- Closes the top of a vertical pump's pressure housing, carries the shaft seal and has two service ports.
- Datum: upper end of the housing sleeve, on the axis, heights upward.
- Sleeve: 170 mm outside, sealed by a 169 × 3.3 O-ring.
- A stool is lowered over the cover: 184 mm register, pressing on a rim at height 6. Everything above must pass its 170 mm bore.
- Seal cartridge: seat at 82, M33 × 1.5 thread, 30 mm neck with a 2.65 mm O-ring.
- Two G 1/2 plugs with 27 mm hexagons and 18 × 2.65 O-rings, reached from left and right.
- Below: the pump stack, its flat top at −1.5 and 128 mm across. Four 12 mm rubber cords, 16 long, must press on it.
- Water to 70 °C, 16 bar, 24 in test.
- 5,000 a year.

A flat 5 mm lid, clamped at 85 mm radius, would see 0.75 × 2.4 × 85² / 5² = 520 MPa in the test. I make it a dome of 83 mm outer radius with the same wall: 2.4 × 80.5 / (2 × 5) = 19 MPa. Bosses and posts grow out of it, so it is investment cast in 316, then machined.

The sleeve's socket is 170.3 mm with a groove of 175.1. That leaves 2.55 mm for the 3.3 cord, a 23% squeeze.

The service ports tilt 60° from upright, one to each side. Their bosses end 83.6 mm from the axis, so the stool's bore passes them by 1.4. A 46 mm crown, 16 deep, takes the seal's thread.

Four posts on a 57 mm radius have pockets 11.2 wide, which grip the 12 mm cords. The pocket roofs lie at 12.2, so each cord is squeezed from 16 to 13.7. The posts stop at height 7 and leave the rubber room to bulge.

The part in CadQuery (millimetres):

```python
"""Head cover."""

import cadquery as cq

CAST_R = 3
PLAY = 0.1  # on the diameter of the housing's registers
RIM_D = 184
SOCKET_D = 170.3
SOCKET_H = 14
GROOVE_D, GROOVE_W, GROOVE_Z = 175.1, 4.5, 5.5
WALL = 5
G_HALF = 20.955
BOSS_D = 33
PLUG_NECK = 18
PORT_L = 16
GLAND = 2.1
GLAND_H = 3.5
GLAND_LEAD = 0.7
DOME_R, BOSS_Z, BOSS_L, BOSS_TILT = 83, 21, 87, 60
COVER_RIM, CROWN_D, CROWN_TOP = 6, 46, 82
PAD_R = 57
POST_D, POST_Z, POCKET_D, POCKET_Z = 17, 7, 11.2, 12.2
SEAL_THREAD = 33
SEAL_NECK = 30
GAUGE, FILL = (
    cq.Location((0, 0, BOSS_Z))
    * cq.Location((0, 0, 0), (0, 1, 0), side * BOSS_TILT)
    * cq.Location((0, 0, BOSS_L))
    for side in (-1, 1)
)


def turned(points):
    """A solid of revolution about Z through corners (radius, z)."""
    return cq.Workplane("XZ").polyline(points).close().revolve(360, (0, 0, 0), (0, 1, 0))


def dome(radius):
    """The upper half of a ball, its seam away from the bosses."""
    return cq.Workplane("XY").sphere(radius, angle1=0, angle2=90).rotate((0, 0, 0), (0, 0, 1), 90)


def posts(diameter, z, height):
    return (
        cq.Workplane("XY", origin=(0, 0, z))
        .polarArray(PAD_R, 45, 360, 4)
        .circle(diameter / 2)
        .extrude(height)
    )


def socket():
    """The room for a sleeve's end and its O-ring, with a lead-in."""
    r = SOCKET_D / 2
    groove_r = GROOVE_D / 2
    return turned([
        (0, 0),
        (r, 0),
        (r, -GROOVE_Z),
        (groove_r, -GROOVE_Z),
        (groove_r, -GROOVE_Z - GROOVE_W),
        (r, -GROOVE_Z - GROOVE_W),
        (r, 1 - SOCKET_H),
        (r + 1, -SOCKET_H),
        (0, -SOCKET_H),
    ])


def port(thread, neck, depth):
    """The room for a thread and the O-ring on its neck, with a lead-in."""
    r = neck / 2 + GLAND
    return turned([
        (0, GLAND),
        (r + GLAND_LEAD + GLAND, GLAND),
        (r, -GLAND_LEAD),
        (r, -GLAND_H),
        (thread / 2, -GLAND_H),
        (thread / 2, -depth),
        (0, -depth),
    ])


def head_cover_casting():
    # under the dome, round the seal's boss and four posts for the pads
    seal_boss = (
        cq.Workplane("XY", origin=(0, 0, CROWN_TOP - PORT_L))
        .circle(CROWN_D / 2 - 2)
        .extrude(PORT_L)
    )
    room = (
        dome(DOME_R - WALL)
        .cut(seal_boss)
        .edges(">Z")
        .fillet(2)
        .cut(posts(POST_D, POST_Z, DOME_R))
        .edges("%BSPLINE")
        .fillet(1.5)
    )

    part = dome(DOME_R).union(cq.Workplane("XY").circle(CROWN_D / 2).extrude(CROWN_TOP))
    boss = cq.Workplane("XY").circle(BOSS_D / 2).extrude(-BOSS_L / 2).val()
    for place in (GAUGE, FILL):
        part = part.union(cq.Workplane(obj=boss.moved(place)))
    part = part.edges("%BSPLINE").fillet(CAST_R)

    rim = (
        cq.Workplane("XY", origin=(0, 0, COVER_RIM))
        .circle((RIM_D - PLAY) / 2)
        .extrude(-(COVER_RIM + SOCKET_H))
    )
    return (
        part.union(rim)
        .edges(cq.selectors.RadiusNthSelector(-1))
        .chamfer(1)
        .cut(room)
        .cut(posts(POCKET_D, 0, POCKET_Z))
    )


part = (
    head_cover_casting()
    .cut(socket())
    .cut(port(SEAL_THREAD, SEAL_NECK, PORT_L + 1).translate((0, 0, CROWN_TOP)))
)
plug_port = port(G_HALF, PLUG_NECK, 2 * PORT_L).val()
for place in (GAUGE, FILL):
    part = part.cut(cq.Workplane(obj=plug_port.moved(place)))

result = part
```
